This is the bar a cook grips to open an oven door. At each end it sits in a cast socket on the door; measure from the middle between them. The sockets' mouths are 326.5 mm out and their bottoms 365 mm out. Their bore is 38.1 mm at the bottom and widens slightly toward the mouth.

Two M5 screws come through each socket from the door's side, 338.5 and 352.5 mm out, square to the bar. They end in a threaded aluminium plug, 33 mm in diameter and 30 mm long, which has to lie inside the bar's end. The screw holes must not show from the front.

People pull with up to 220 N, anywhere along it. Wet and greasy hands, daily wiping, and brushed stainless panels all round. 3,000 a year.

The plugs have to lie inside the ends, so the bar is a tube: stainless 304, 38 mm outside with a 2 mm wall. The 34 mm bore takes the 33 mm plug. It is sawn from stock, drilled and brushed, so it needs no tool of its own.

A length of 729 mm leaves 0.5 mm at the bottom of each socket, and the cut ends are hidden there. The four 5.5 mm holes go through the rear wall only, so the front stays whole.

The free span is 653 mm. A 220 N pull in the middle gives 220 × 653 / 4 = 36 N m on a section of 1,935 mm³, or 19 MPa, and the bar bends about 0.2 mm. The 2 mm wall is therefore well within its strength.

The part in CadQuery (millimetres):

```python
"""Handle bar."""

import cadquery as cq

BAR_D = 38
STANDOFF_X = 326.5
BAR_WALL = 2
SOCKET = 38
BAR_SCREWS = (12, 26)

bar = (
    cq.Workplane("YZ")
    .circle(BAR_D / 2)
    .circle(BAR_D / 2 - BAR_WALL)
    .extrude(STANDOFF_X + SOCKET, both=True)
)

holes = (
    cq.Workplane("XZ", origin=(0, BAR_D / 2, 0))
    .pushPoints([(side * (STANDOFF_X + x), 0) for side in (-1, 1) for x in BAR_SCREWS])
    .circle(5.5 / 2)
    .extrude(5, both=True)
)

result = bar.cut(holes)
```
